Two tall aluminium uprights carry a robot's trays and head. Each needs a foot that fixes it to the steel deck.

Datum: the deck's top, at the middle of the upright's inner face.
- Upright: a 60 mm wide box section, 20 mm deep, standing on the deck. M6 bolts pass through it 22 mm to each side, 23 and 103 mm up.
- Deck: M5 threads 23 and 45 mm inward, 48 mm to each side.
- Sideways shove: 60 N, 955 mm above the deck, either way.
- A guest leaning on a tray's edge adds 20 N m fore and aft.
- The upright's own end takes the weight.
- Free deck: 65 mm inward and 75 mm to each side.
- One design for left and right, 2,000 a year in all.

Sixty newtons at 955 mm is 57 N m, and it acts across the upright's thin direction, so the foot is an angle that resists bending by width and gauge. I fold it from 5 mm mild steel, laser-cut and powder coated.

The base is 55 mm long and 120 mm wide. On the line of the nearer deck screws the two holes leave 109 mm, so the stress is 57,300 / 454 = 126 MPa. At the lower upright bolts it is about 128 MPa, even if the upright shares nothing. Yield is 235 MPa.

The upright leaf is 117 mm tall to hold both bolt rows. It narrows from 120 to 68 mm, because the upper bolts need no more. The screws spread 96 mm apart take the fore-and-aft moment with about 200 N. The foot is symmetrical about its middle, so one piece serves both sides.

CAD program (CadQuery, mm):

```python
"""Upright foot. The origin is on the floor at the robot's middle: the brief's datum lies at x = 203, y = 0, z = 269, and inward is -x."""

import cadquery as cq

BASE_R = 250
DECK_T = 5
DECK_Z = 264
DECK_TOP = DECK_Z + DECK_T
UPRIGHT_X = 203
UPRIGHT_BOLT_Y = 22
FOOT_BOLT_ZS = (292, 372)
FOOT_SCREWS = [(x, y) for x in (158, 180) for y in (-48, 48)]

top = FOOT_BOLT_ZS[1] + 14

# The bent sheet, with an inside bend of radius DECK_T
sheet = (
    cq.Workplane("XZ")
    .moveTo(148, DECK_TOP)
    .lineTo(UPRIGHT_X - 2 * DECK_T, DECK_TOP)
    .tangentArcPoint((UPRIGHT_X, DECK_TOP + 2 * DECK_T), relative=False)
    .lineTo(UPRIGHT_X, top)
    .lineTo(UPRIGHT_X - DECK_T, top)
    .lineTo(UPRIGHT_X - DECK_T, DECK_TOP + 2 * DECK_T)
    .tangentArcPoint((UPRIGHT_X - 2 * DECK_T, DECK_TOP + DECK_T), relative=False)
    .lineTo(148, DECK_TOP + DECK_T)
    .close()
    .extrude(70, both=True)
)

# The outline seen along x
half = [(60, DECK_TOP), (60, DECK_TOP + 20), (UPRIGHT_BOLT_Y + 12, top)]
outline = (
    cq.Workplane("YZ")
    .polyline(half + [(-y, z) for y, z in half[::-1]])
    .close()
    .extrude(BASE_R)
    .edges("|X")
    .edges(">Z")
    .fillet(6)
)

bolts = (
    cq.Workplane("YZ", origin=(190, 0, 0))
    .pushPoints([(y, z) for y in (-UPRIGHT_BOLT_Y, UPRIGHT_BOLT_Y) for z in FOOT_BOLT_ZS])
    .circle(6.6 / 2)
    .extrude(20)
)
screws = cq.Workplane("XY").pushPoints(FOOT_SCREWS).circle(5.5 / 2).extrude(top)

result = sheet.intersect(outline).cut(bolts).cut(screws)
```
